Design the body of a chain pipe vise, 3,000 a year, used in oil and grit. Datum: bench face below the jaw's centre; x towards the screw, y along the pipe, z up, in mm.

Jaw: V seat, apex z 57, flanks 22°, 18 kN down; M6 screws from below at y ±21. Pipe saddle near y 203, V apex z 70.

Chain: 14 wide. Its 7.5 studs, 29 over the ends, hook at x -58, z 37.6, pulling up with 10 kN. The first nine pins from the screw have no studs, and only they pass the roller.

Roller: 22 x 19, on a 10 m6 dowel at x 84, z 47; 20 kN.

Screw axis: rises 45° from x 98.9, z 32.2. Along it: 21 fork; 9.8 x 30 cross pin travelling 8 to 53; 44 thrust ring at 83, its 3 peg 18.5 above the axis; 29.8 nut neck, 16 deep; 6 spring pin across at 74.5, 14.3 below the axis.

Bending spools: 24 spigots, 10 long, at x ±75, y 90, z 24. M16 bolts there and at y 176.

Everything pulls on this piece, yet the stresses are modest. The arm's tube carries 10 kN in compression at under 20 MPa. Each hook, 8 mm wide and 13 mm thick over its seat, sees about 100 MPa. Grey iron bears that, and it casts cheaply in this shape.

I sand cast it foot down. Cores form the chain's passage, the room round the hooks and the hollow under the jaw. Plate and pedestal get 6 degrees of draft, and the milled foot and arm end 2.5 mm of stock. The passage narrows from 32 to 21 mm at the roller, leaving thick walls for the dowel, and its roof follows the arm's top so that the iron is even.

The cross pin's grooves end in shoulders, which are the screw's inward stop. The hooks' tips hang 7 mm below their seats to keep the studs in, and their back falls away to clear the next studs. An 8 mm drain opens under the arm. The dowel's hole is reamed to 9.99 mm, a light press.

The model, in CadQuery:

```python
"""Base."""

import math
import cadquery as cq

V_APEX, V_SLOPE = 71, 22  # height of the V through the tooth crests, and the slope of its flanks
JAW_T = 13
TEETH, TOOTH_PITCH, ROOT_W = 13, 3.1, 7
JAW_SCREW_Y = 21
JAW_SCREW_HOLE = 6.6
JAW_SCREW_SINK = 42
JAW_SCREW_SINK_D = 14
SLOPE = math.tan(math.radians(V_SLOPE))
SEAT_Z = V_APEX - JAW_T / math.cos(math.radians(V_SLOPE))
TOOTH_RISE = TOOTH_PITCH * (1 + SLOPE) / 2  # from a root to the next crest, at 45 degrees
ROOTS = [(x, V_APEX + (x + TOOTH_RISE) * SLOPE - TOOTH_RISE) for x in (ROOT_W / 2 + i * TOOTH_PITCH for i in range(TEETH))]
JAW_TOP = ROOTS[-1][1] + TOOTH_RISE
LINK_H = 18
PIN_D = 9.8
ROLLER_X = 84
ROLLER_Z = 47
AXLE_HOLE = 9.99  # reamed so, the m6 dowel is 0.006 to 0.025 tight, which grey iron bears
ROLLER_D = 22
NUT_D = 44
RING_T = 2
DIMPLE_AT = 18.5
LOCK_D = 6
LOCK_AT, LOCK_OFF = 10.5, 14.3  # it lies along the neck's groove: under the nut's head, and off its axis
SPOOL_X = 75
SPOOL_Y = 90
SPOOL_Z = 24
SPIGOT_D = 24
SPIGOT_L = 10
SPOT_D = 41
STOCK, DRAFT, PLATE_T, RIM_R, BLEND_R, SMALL_R, CORE_R = 2.5, 6, 25.5, 4.5, 6, 3, 2
BOLT_Y, BOLT_HOLE, BOLT_SINK = 176, 17, 18.5  # base and spools: ISO 273 fine, for M16 or 5/8 inch bench bolts on washers
PLATE = [(-76, -12, 10), (116, -12, 10), (116, 16, 12), (94, 47, 30), (115, 119.5, 29), (24, 122.5, 42), (39.5, 209, 9),
         (-39.5, 209, 9), (-24, 122.5, 42), (-124, 119.5, 28), (-82, 54, 30)]
BLOCK_L, BLOCK_W, BLOCK_R, BLOCK_EDGE_R = 158, 87, 33, 4
BLOCK_TOP = [(-90, 18, 0), (-56, 82.5, 8), (0, 60, 12), (56, 82.5, 8), (90, 34, 0), (90, 100, 0), (-90, 100, 0)]
REST = [(205, -STOCK, 82, 22, 9), (201.5, 90, 69, 10, 4.5)]  # y, z, width, thickness, corner radius
SADDLE_R, SADDLE_Z = 15, V_APEX - 1  # just under every size of pipe, so that the chain bends none
BOSS_W, BOSS_Y, BOSS_Z, BOSS_R = 17, 35, ROLLER_Z + 9, 7
ARM_SLOPE, ARM_L = 45, 83
ARM_ROOT = [(50, -34, 71, 40, 6), (66, -34, 71, 40, 6), (82, -34, 71, 40, 6), (98, -30, 72, 40, 5.5), (114, -12, 80, 41, 3.5)]  # x, bottom, top, width, fullness
ARM_TUBE = [(130, 43, 2.1), *[(x, NUT_D, 2) for x in range(140, 181, 8)]]  # x, diameter, fullness
CHANNEL_W, TUNNEL_W, SLOT_W = 32, 21, 16
TUNNEL_SIDE = [(0, CHANNEL_W / 2, 0), (56, CHANNEL_W / 2, 20), (73, TUNNEL_W / 2, 20), (140, TUNNEL_W / 2, 0)]
TUNNEL = [(15, 90, 0), (15, 62, 0), (61, 15, 20), (100, 15, 16), (119, 34, 0), (135, 74, 0), (118, 71, 20), (99, 60, 30), (81, 60, 2), (96, 90, 0)]
HOOKS = [(-15, 90, 0), (-15, 62, 0), (-22, 54.5, 8), (-43, 47, 8), (-53, 54.5, 12), (-68, 54.5, 12), (-70.5, 34.5, 3), (-63, 34.5, 2.5), (-62.3, 41.5, 4), (-53.5, 41.5, 4), (-52, -12, 0), (-95, -12, 0), (-95, 90, 0)]
SLOT = [(-95, -12, 0), (-47, -12, 0), (-46, 30, 14), (-24, 60, 0), (-95, 60, 0)]
HOLLOW = [(2, -STOCK, 86, 66, 14), (0, JAW_SCREW_SINK - 2, 32, 62, 12)]  # under the jaw: x, z, length, width, corner radius
DRAIN_W, DRAIN = 8, [(80, 24, 0), (80, -12, 0), (135, -12, 0), (135, 6, 0), (96, 6, 3), (96, 24, 0)]  # narrower than the chain
ARM_BORE, BORE_AT, GROOVE_W, GROOVE_H = 24, -3, 32, 11.5
PIN_LOW = 8
SOCKET_D, SOCKET_L, DIMPLE_HOLE, DIMPLE_DEPTH = 30, 17, 3.4, 2
BEND_R = (ROLLER_D + LINK_H) / 2 + 1
RISE = math.radians(ARM_SLOPE)
ARM = cq.Plane(
    origin=(ROLLER_X + BEND_R * math.sin(RISE), 0, ROLLER_Z - BEND_R * math.cos(RISE)),
    xDir=(0, 1, 0),
    normal=(math.cos(RISE), 0, math.sin(RISE)),
)
FOOT = cq.Plane(origin=(0, 0, -STOCK), xDir=(1, 0, 0), normal=(0, 0, 1))
NUT_AT = ARM_L + RING_T
LOCK = ARM.toWorldCoords((0, -LOCK_OFF, NUT_AT - LOCK_AT)).toTuple()
SPOOLS = [(-SPOOL_X, SPOOL_Y), (SPOOL_X, SPOOL_Y)]
JAW_SCREWS = [(0, -JAW_SCREW_Y), (0, JAW_SCREW_Y)]


def rounded(plane, corners):
    """An outline on a plane, from corners (x, y, radius)."""
    points, arcs = [cq.Vector(x, y, 0) for x, y, _ in corners], []
    for before, at, after, (*_, radius) in zip(points[-1:] + points, points, points[1:] + points, corners):
        come, go = (at - before).normalized(), (after - at).normalized()
        reach = radius * math.tan(come.getAngle(go) / 2)
        arcs.append((at - come * reach, at + go * reach, radius))
    outline = cq.Workplane(plane).moveTo(arcs[-1][1].x, arcs[-1][1].y)
    for start, end, radius in arcs:
        outline = outline.lineTo(start.x, start.y)
        if radius:
            outline = outline.tangentArcPoint((end.x, end.y), relative=False)
    return outline.close()


def rounded_rect(length, width, radius):
    return cq.Sketch().rect(length, width).vertices().fillet(radius)


def oval(x, bottom, top, width, fullness):
    """A section across x: fullness 2 is an ellipse, 6 nearly a rectangle."""
    rim = []
    for a in range(0, 181, 15):
        c, s = math.cos(math.radians(a)), math.sin(math.radians(a))
        size = (abs(c) ** fullness + abs(s) ** fullness) ** (1 / fullness)
        rim.append((c / size, s / size))
    halves = [
        cq.Edge.makeSpline(
            [cq.Vector(x, side * c * width / 2, (top + bottom + side * s * (top - bottom)) / 2) for c, s in rim],
            tangents=[cq.Vector(0, 0, way * side * (top - bottom) / 8) for way in (1, -1)],
            parameters=list(range(len(rim))),
            scale=False,
        )
        for side in (1, -1)
    ]
    return cq.Wire.assembleEdges(halves)


def creases(part, where):
    """The edges at which two faces meet at an angle, and whose middles lie where asked."""
    solid = part.val()

    def is_crease(edge):
        middle = edge.positionAt(0.5)
        if not where(middle):
            return False
        normals = [face.normalAt(middle) for face in edge.ancestors(solid, "Face").Faces()]
        return normals[0].getAngle(normals[-1]) > math.radians(3)

    return part.edges().filter(is_crease)


def make_plate():
    plate = rounded(FOOT, PLATE).extrude(PLATE_T + STOCK, taper=DRAFT)
    return plate.faces(">Z").edges().fillet(RIM_R)


def make_rest():
    """The saddle behind the jaw; it has the jaw's V."""
    sections = [rounded_rect(*section).moved(cq.Location((0, y, z))) for y, z, *section in REST]
    saddle = [(-60, SADDLE_Z + 60 * SLOPE, 0), (0, SADDLE_Z, SADDLE_R), (60, SADDLE_Z + 60 * SLOPE, 0)]
    rest = cq.Workplane("XY").placeSketch(*sections).loft()
    rest = rest.cut(rounded("XZ", saddle).extrude(250, both=True))
    return creases(rest, lambda p: p.z > SEAT_Z).fillet(SMALL_R)


def make_arm():
    rows = list(ARM_ROOT)
    for x, d, fullness in ARM_TUBE:
        z, half = ARM.origin.z + (x - ARM.origin.x) * math.tan(RISE), d / 2 / math.cos(RISE)
        rows.append((x, z - half, z + half, d, fullness))
    arm = cq.Workplane(obj=cq.Solid.makeLoft([oval(*row) for row in rows]))
    return (
        arm
        .cut(cq.Workplane(ARM).workplane(offset=ARM_L + STOCK).rect(200, 200).extrude(200))
        .cut(cq.Workplane(FOOT).rect(600, 600).extrude(-100))
    )


def make_boss():
    """It stands behind the roller's axle."""
    return (
        cq.Workplane("XY", origin=(ROLLER_X, 0, PLATE_T - 1))
        .slot2D(2 * BOSS_Y, BOSS_W, 90)
        .extrude(BOSS_Z - PLATE_T + 1, taper=2)
        .faces(">Z").edges().fillet(BOSS_R)
        .cut(cq.Workplane("XZ", origin=(ROLLER_X, 0, 0)).rect(200, 200).extrude(100))
    )


def make_body():
    """The outside of the base as cast, with stock on the foot, the jaw seat and the arm's end."""
    body = (
        cq.Workplane(FOOT)
        .placeSketch(rounded_rect(BLOCK_L, BLOCK_W, BLOCK_R))
        .extrude(JAW_TOP, taper=DRAFT)
        .cut(rounded("XZ", BLOCK_TOP).extrude(BLOCK_W, both=True))
    )
    body = creases(body, lambda p: p.z > 0).fillet(BLOCK_EDGE_R)
    for feature, blend in ((make_arm(), BLEND_R), (make_plate(), BLEND_R), (make_rest(), SMALL_R), (make_boss(), SMALL_R)):
        body = body.union(feature)
        body = creases(body, lambda p: p.z > 0 and p.x < ARM_TUBE[0][0] - 5).fillet(blend)
    return body


def make_passage():
    """The chain's way from the jaw, under the roller and up the arm."""
    side = rounded("XY", [(x, -y, r) for x, y, r in TUNNEL_SIDE] + TUNNEL_SIDE[::-1]).extrude(100)
    passage = rounded("XZ", TUNNEL).extrude(CHANNEL_W, both=True).intersect(side)
    passage = creases(passage, lambda p: abs(p.y) > 5 and p.x > 16 and p.z < 80).fillet(CORE_R)
    # oil and dirt leave under the arm
    drain = rounded("XZ", DRAIN).extrude(DRAIN_W / 2, both=True)
    drain = creases(drain, lambda p: abs(p.y) > 1 and 0 < p.z < 20).fillet(CORE_R)
    bore = cq.Workplane(ARM).workplane(offset=BORE_AT).circle(ARM_BORE / 2).extrude(ARM_L + 10 - BORE_AT)
    # the screw pin's grooves, which end in shoulders
    grooves = (
        cq.Workplane(ARM).workplane(offset=PIN_LOW - PIN_D / 2)
        .placeSketch(rounded_rect(GROOVE_W, GROOVE_H, 1.5))
        .extrude(ARM_L + 2)
    )
    return passage.union(drain).union(bore).union(grooves)


def make_catch():
    """The room round the two hooks, and the slot between them."""
    catch = rounded("XZ", HOOKS).extrude(CHANNEL_W / 2, both=True)
    catch = creases(catch, lambda p: abs(p.y) > 5 and p.x > -78 and 0 < p.z < 60).fillet(CORE_R)
    slot = rounded("XZ", SLOT).extrude(SLOT_W / 2, both=True)
    slot = creases(slot, lambda p: abs(p.y) > 5 and p.x > -55 and -10 < p.z < 58).fillet(CORE_R)
    return catch.union(slot)


def make_hollow():
    """The room that keeps the walls under the jaw even, and takes the heads of its screws."""
    sections = [rounded_rect(*section).moved(cq.Location((x, 0, z))) for x, z, *section in HOLLOW]
    return cq.Workplane("XY").placeSketch(*sections).loft().faces(">Z").edges().fillet(SMALL_R)


base = make_body().cut(make_passage()).cut(make_catch()).cut(make_hollow())
base = base.cut(cq.Workplane("XY").rect(600, 600).extrude(-100))

# jaw seat
base = base.cut(
    cq.Workplane("XZ")
    .polyline([(0, SEAT_Z), (70, SEAT_Z + 70 * SLOPE), (-70, SEAT_Z + 70 * SLOPE)])
    .close()
    .extrude(BLOCK_W, both=True)
)
base = (
    base.copyWorkplane(cq.Workplane("YX"))
    .pushPoints([(y, x) for x, y in JAW_SCREWS])
    .cboreHole(JAW_SCREW_HOLE, JAW_SCREW_SINK_D, JAW_SCREW_SINK)
)

base = (
    base.copyWorkplane(cq.Workplane("XY", origin=(0, 0, PLATE_T)))
    .pushPoints([(0, BOLT_Y)])
    .cskHole(BOLT_HOLE, BOLT_SINK, 90)
)
base = base.cut(cq.Workplane("XY", origin=(0, 0, SPOOL_Z)).pushPoints(SPOOLS).circle(SPOT_D / 2).extrude(5))
base = (
    base.copyWorkplane(cq.Workplane("XY", origin=(0, 0, SPOOL_Z)))
    .pushPoints(SPOOLS)
    .cboreHole(BOLT_HOLE, SPIGOT_D, SPIGOT_L + 2)
)

base = base.cut(
    cq.Workplane("XZ", origin=(ROLLER_X, 0, ROLLER_Z)).circle(AXLE_HOLE / 2).extrude(BOSS_Y + 5, both=True)
)

base = base.cut(cq.Workplane(ARM).workplane(offset=ARM_L).circle(NUT_D).extrude(10))
base = (
    base.copyWorkplane(cq.Workplane(ARM).workplane(offset=ARM_L))
    .pushPoints([(0, 0)])
    .hole(SOCKET_D, SOCKET_L)
    .pushPoints([(0, DIMPLE_AT)])
    .hole(DIMPLE_HOLE, DIMPLE_DEPTH)
)
base = base.cut(cq.Workplane("XZ", origin=LOCK).circle(LOCK_D / 2).extrude(NUT_D / 2, both=True))

result = base
```
